Over the pilot's camera on a small drone goes a roof that can also carry a 30 g action camera. Datum: centre of the main plate's underside, x right, y forward, z up, mm.

- Guards on both sides: top faces start at x ±0.5, z 31.9 and fall outward at 28°; they are 3.5 thick. Each has a notch from y 41 to 56, its edge 18.3 down the slope, with R1.2 corners; ahead of y 56 the edge slants to 17 down the slope at y 57.5.
- Behind, a support's face at y 38 offers an M2 screw along y at x 0, z 22.5, reaching 5 mm past that face.
- The pilot's camera turns about y 58.5, z 12.5. Its rear sweeps a 13.4 radius. Its front end is 19.8 across, reaches 15.3 ahead of that axis and tilts up by as much as 50°.
- The action camera has two 3 mm fingers, 5.7 between centres, with R5 ends and an M3 cross bolt and nut.
- It pulls 3 N.
- The roof must come off with one hex key.
- 500 a year.

Notches on both sides and one screw behind suggest a roof that snaps in and is then locked. Its eaves lie on the guards, and 0.9 mm barbs catch below them, with 0.2 mm of room for the guard's thickness. Legs that reached from y 41.27 to 56.12 at the guards' underside would foul the notches' R1.2 rear corners by 0.24 mm, and the front corners by 0.04 mm. So the roof's outline is cut back at its corners: at the rear it slants from x ±12.3, y 41.2 to x ±18.3, y 43.2, and at the front it turns inward from y 54.4. The legs' outer faces then run from y 42.08 to 55.58 there, and clear the rounded corners by at least 0.09 mm. A tongue runs back to the support, where the M2 screw forms its thread in a 1.6 mm pilot.

The wall is 1.4 mm, thin enough for the sides to spring. The roof ends at y 58, behind the camera's front rim, which at full tilt is still at y 60.8, and the tongue's corner stays over 2 mm from the camera's rear.

Three 2.5 mm lugs leave 3.2 mm gaps for the fingers. The bolt axis is 5.5 mm above the roof, so the R5 ends clear it by 0.5 mm. A 5.7 mm hexagonal pocket holds the nut.

It is printed in PETG, standing on its tongue, with support under the roof's rear edge and under the lugs' rear flanks, which rise at only 31° from the bed. Each layer then contains the whole hook profile, and snapping it in doesn't peel layers apart.

The model, in CadQuery:

```python
"""Canopy. A roof over the camera: its eaves snap round the notches of both guards, and its tongue is screwed to the arch."""

import math
import cadquery as cq

M2_PILOT = 1.6
GUARD_T = 3.5
SLOPE = 28
RIDGE_X = 0.5
RIDGE_Z = 31.9
NOTCH_U = 18.3
NOTCH_Y = (41, 56)
FIT = 0.2
ARCH_SPAN = (30.5, 38)
GUARD_ROOM = GUARD_T + FIT  # a printed channel or catch that takes a guard's edge
CANOPY_Z, CANOPY_TOP_X, CANOPY_WALL, CANOPY_LAP, CANOPY_BARB, CANOPY_NOSE_Y = 33, 7, 1.4, 1.5, 0.9, 58
LUG_W, LUG_GAP, LUG_HOLE = 2.5, 3.2, 3.2  # three lugs for the two 3 mm fingers of a light action camera's M3 mount
LUG_RISE, LUG_R, LUG_NUT_AF, LUG_NUT_DEPTH = 5.5, 4.5, 5.7, 1.2  # for finger ends to R5, with a pocket for the mount's ISO 4032 M3 nut
TONGUE_W, TONGUE_L, TONGUE_Z = 10, 6, (18.5, 26.5)  # the canopy's tongue
LUG_Y = (NOTCH_Y[0] + FIT + CANOPY_NOSE_Y) / 2


def to_port(corners):
    return [(-x, y) for x, y in reversed(corners)]


def both(corners):
    return [*corners, *to_port(corners)]


def on_slope(u, w):
    """(x, z) of the place u down the starboard guard and w above its top face."""
    a = math.radians(SLOPE)
    return RIDGE_X + u * math.cos(a) + w * math.sin(a), RIDGE_Z - u * math.sin(a) + w * math.cos(a)


def polar(radius, angle):
    return radius * math.cos(math.radians(angle)), radius * math.sin(math.radians(angle))


leg, land = NOTCH_U - FIT / 2, -GUARD_ROOM - CANOPY_BARB / 2
low = land - CANOPY_WALL + FIT
eave = on_slope(NOTCH_U + CANOPY_LAP, CANOPY_WALL)
profile = [(CANOPY_TOP_X, CANOPY_Z), eave, on_slope(NOTCH_U + CANOPY_LAP, 0), on_slope(leg, 0), on_slope(leg, -GUARD_ROOM),
           on_slope(NOTCH_U + CANOPY_BARB, -GUARD_ROOM), on_slope(NOTCH_U + CANOPY_BARB, land), on_slope(leg, low), on_slope(leg - CANOPY_WALL, low),
           on_slope(leg - CANOPY_WALL, FIT * 2), (CANOPY_TOP_X - FIT * 3, CANOPY_Z - CANOPY_WALL)]
rear, front = NOTCH_Y[0] + FIT, NOTCH_Y[1] - FIT * 8
axis = (LUG_Y, CANOPY_Z + LUG_RISE)

canopy = cq.Workplane("XZ", origin=(0, CANOPY_NOSE_Y, 0)).polyline(both(profile)).close().extrude(CANOPY_NOSE_Y - rear)

# cut back at its corners, so that the legs clear the notches' R1.2 corners
outline = (
    cq.Workplane("XY")
    .polyline(both([(NOTCH_U - 6, rear), (NOTCH_U, rear + 2), (NOTCH_U, front), (CANOPY_TOP_X + 1, CANOPY_NOSE_Y)]))
    .close()
    .extrude(CANOPY_Z)
)
canopy = canopy.intersect(outline)

lug_sides = [(rear, CANOPY_Z), (CANOPY_NOSE_Y, CANOPY_Z), *((LUG_Y + y, axis[1] + z) for y, z in (polar(LUG_R, 45), polar(LUG_R, 135)))]
for x in (-LUG_W - LUG_GAP, 0, LUG_W + LUG_GAP):
    lug = (
        cq.Workplane("YZ", origin=(x, 0, 0))
        .polyline(lug_sides).close()
        .extrude(LUG_W / 2, both=True)
        .moveTo(*axis).circle(LUG_R)
        .extrude(LUG_W / 2, both=True)
    )
    canopy = canopy.union(lug)

bore = cq.Workplane("YZ").moveTo(*axis).circle(LUG_HOLE / 2).extrude(NOTCH_U, both=True)
nut = (
    cq.Workplane("YZ", origin=(-1.5 * LUG_W - LUG_GAP, 0, 0))
    .moveTo(*axis)
    .polygon(6, LUG_NUT_AF / math.cos(math.pi / 6))
    .extrude(LUG_NUT_DEPTH)
)
canopy = canopy.cut(bore).cut(nut)

y0, y1, (z0, z1) = ARCH_SPAN[1], ARCH_SPAN[1] + TONGUE_L, TONGUE_Z
tongue = (
    cq.Workplane("YZ")
    .polyline([(y0, z0), (y1, z0), (y1, CANOPY_Z), (rear, CANOPY_Z), (rear, z1), (y0, z1)])
    .close()
    .extrude(TONGUE_W / 2, both=True)
    .edges("|X and >Y and <Z").fillet(1.5)
    .faces("<Y").workplane(origin=(0, y0, sum(TONGUE_Z) / 2))
    .hole(M2_PILOT)
)

result = canopy.union(tongue)
```
